- A compass card of about 2 g hangs and turns on this part, with as little friction as can be had.
- Datum: the floor of its blind socket, 0.8 mm in diameter and 1.75 mm deep.
- The card's bearing: a sapphire with a hollow of 0.15 mm radius that opens into a 90-degree cone, 0.5 mm deep. Its bottom must hang 6.0 mm above the datum.
- The card's bore is 1.6 mm in diameter and reaches 3.2 mm down from the point; it must stay free when the case tilts 5 degrees.
- A magnet swings round the part, so anything magnetic must be symmetrical about the axis.
- Dry, no oil. 20,000 a year.

Low friction needs a small contact, and a small contact needs a hard point. With a tip radius of 0.05 mm in the 0.15 mm hollow, Hertz's formula gives about 2.5 GPa under the 0.02 N card. Brass would flatten; hardened tool steel stands it. Steel is magnetic, but a plain round needle on the axis pulls the magnet no way in particular.

I cut it from 0.8 mm wire, 6 mm long to suit the socket, point it, harden it, then grind and polish. The point's sides slope 15 degrees from the axis. That is much steeper than the jewel's 45, so only the tip touches, even at 5 degrees of tilt. The 0.8 mm shank leaves 0.4 mm a side in the card's bore, and the tilt uses about 0.3 mm of it at the bottom.

The part in CadQuery (millimetres):

```python
"""Pivot."""

from math import cos, radians, sin, tan
import cadquery as cq

PIVOT_D = 0.8
PIVOT_L = 6
POINT_R = 0.05
POINT_ANGLE = 15

a = radians(POINT_ANGLE)
apex = PIVOT_L + POINT_R / sin(a) - POINT_R
blend = (POINT_R * cos(a), PIVOT_L - POINT_R + POINT_R * sin(a))
mid = (a + radians(90)) / 2  # halfway round the point's arc

result = (
    cq.Workplane("XZ")
    .moveTo(0, 0)
    .lineTo(PIVOT_D / 2, 0)
    .lineTo(PIVOT_D / 2, apex - PIVOT_D / 2 / tan(a))
    .lineTo(*blend)
    .threePointArc(
        (POINT_R * cos(mid), PIVOT_L - POINT_R + POINT_R * sin(mid)),
        (0, PIVOT_L),
    )
    .close()
    .revolve(360, (0, 0, 0), (0, 1, 0))
)
```
